Six white LEDs along one edge must light a segment display evenly from behind. Design the plate that spreads their light. Datum: middle of the plate's lower edge, y up, x to the right as seen from behind; mm.

- Pocket 56.4 wide and 48.4 high; 1.7 of thickness is free between a diffuser in front and a white reflector behind.
- LEDs at 9 pitch, centred on x 0, each within a space 4 wide and reaching up to y 2.4. They shine upward.
- Lit window 53 wide, from y 9 to y 44.
- The pocket has room for a moulding gate at the top edge, x 20.
- No mechanical load; -20 to +60 °C.
- 20,000 a year.

Light entering the edge has to mix before it reaches the window, then leave evenly over 35 mm. Acrylic is clear and moulds to a polished face, and the ridges that form the grooves need cutting only once, in the cavity.

The plate is 56 x 48 x 1.5, with six notches of 4 x 2.4 for the LEDs. Inside acrylic the light spreads to about 42° each way, so beams at 9 pitch meet after 4.5 / tan 42° = 5 mm. The window starts 6.6 mm beyond the notches.

Sixty grooves across the back, 0.05 deep with 45° flanks, turn the light forward. They begin at the window's lower edge, 1.3 apart, and each gap is 0.97 of the one before. The last is about 0.22, which makes up for the light already spent. The gate goes on the top edge, away from the LEDs. Evenness remains to be tested.

CAD program (build123d, mm):

```python
"""Light guide. Prism grooves in its back turn the light forward; they close up as it fades.
The origin is the middle of the front face, 24 above the brief's datum; z runs to the back."""

from build123d import *

VIEW = (53, 35)
GLASS = (64, 43)
GUIDE = (56, 48)
GUIDE_T = 1.5
GUIDE_DROP = (GUIDE[1] - GLASS[1]) / 2  # the beams of the LEDs merge below the window
LEDS, LED_PITCH, LED_NOTCH = 6, 9, (4, 2.4)
LEDS_AT = [((n - (LEDS - 1) / 2) * LED_PITCH, (LED_NOTCH[1] - GUIDE[1]) / 2) for n in range(LEDS)]
PRISMS, PRISM_DEEP, PRISM_PITCH, PRISM_RATIO = 60, 0.05, 1.3, 0.97  # each pitch is so much of the one before


def backlight_layer(thickness):
    with BuildPart() as layer:
        with BuildSketch():
            RectangleRounded(*GUIDE, 1)
            with Locations(*LEDS_AT):
                Rectangle(*LED_NOTCH, mode=Mode.SUBTRACT)
        extrude(amount=thickness)
    return layer.part


heights = [GUIDE_DROP - VIEW[1] / 2 + PRISM_PITCH * (1 - PRISM_RATIO ** n) / (1 - PRISM_RATIO) for n in range(PRISMS)]
plate = backlight_layer(GUIDE_T)
with BuildPart() as guide:
    add(plate)
    with BuildSketch(Plane.YZ), Locations(*[(y, GUIDE_T) for y in heights]):
        RegularPolygon(PRISM_DEEP, 4)
    extrude(amount=VIEW[0] / 2 + 0.5, both=True, mode=Mode.SUBTRACT)

result = guide.part
```
